- Front face of a balance's control panel: it shows four keys, frames the display and keeps liquid out of both. 20,000 a year.
- Datum: the display's middle, in the panel's plane, which slopes 24.5°.
- The flat panel runs from 58 mm below the datum to 34 mm above it. It is 171 mm wide at the keys and 148 mm at the top. It can be recessed so that the film lies flush.
- Keys: openings 22 x 14 mm, 35 mm below the datum, at 12.5 and 37.5 mm to each side. The switch plungers behind them are 6.8 mm across, end 0.3 mm below the panel's face and travel 0.3 mm.
- Display: 103 x 35 mm, behind a clear window of 110 x 42 mm that is bonded to the film's back.
- A level vial, 10.8 mm across, lies upright in a well 64 mm to the right. It is read from above.
- Wiped daily with water or 70% ethanol.

Liquid gets in at gaps round keys, so there are none: one film runs unbroken over all four, and the keys are only printed on it. Polyester stands ethanol and bends without cracking. It is printed and die cut.

At 0.2 mm thick and flush with the panel, the film lies 0.1 mm above the plungers. A key press moves it 0.4 mm over the 3.6 mm between plunger and opening edge. That stretches it by about (0.4 / 3.6)² / 2 = 0.6%, from which it springs back.

The outline is 166 mm wide and 85.5 mm high with curved edges, and stays inside the flat of the panel. In front of the keys at least 5 mm of film is left to bond.

The display opening is 100 x 32 mm, so the window has a 5 mm border for its adhesive. The vial's hole is 12 mm across. Seen from above on the slope it looks 12 x 10.9 mm, which still shows the whole vial.

The part in CadQuery (millimetres):

```python
"""Keypad film."""

import cadquery as cq

FILM_T = 0.2
VIEW_W = 100
VIEW_H = 32
LEVEL_X = 64
LEVEL_D = 11

window = (
    cq.Workplane("XY")
    .rect(VIEW_W, VIEW_H)
    .extrude(-FILM_T)
    .edges("|Z")
    .fillet(0.5)
)

level = (
    cq.Workplane("XY")
    .center(LEVEL_X, 0)
    .circle(LEVEL_D / 2 + 0.5)
    .extrude(-FILM_T)
)

film = (
    cq.Workplane("XY")
    .moveTo(-83, -38.5)
    .threePointArc((0, -52.5), (83, -38.5))
    .threePointArc((79.5, -5), (73, 27.5))
    .threePointArc((0, 33), (-73, 27.5))
    .threePointArc((-79.5, -5), (-83, -38.5))
    .close()
    .extrude(-FILM_T)
    .cut(window)
    .cut(level)
)

result = film
```
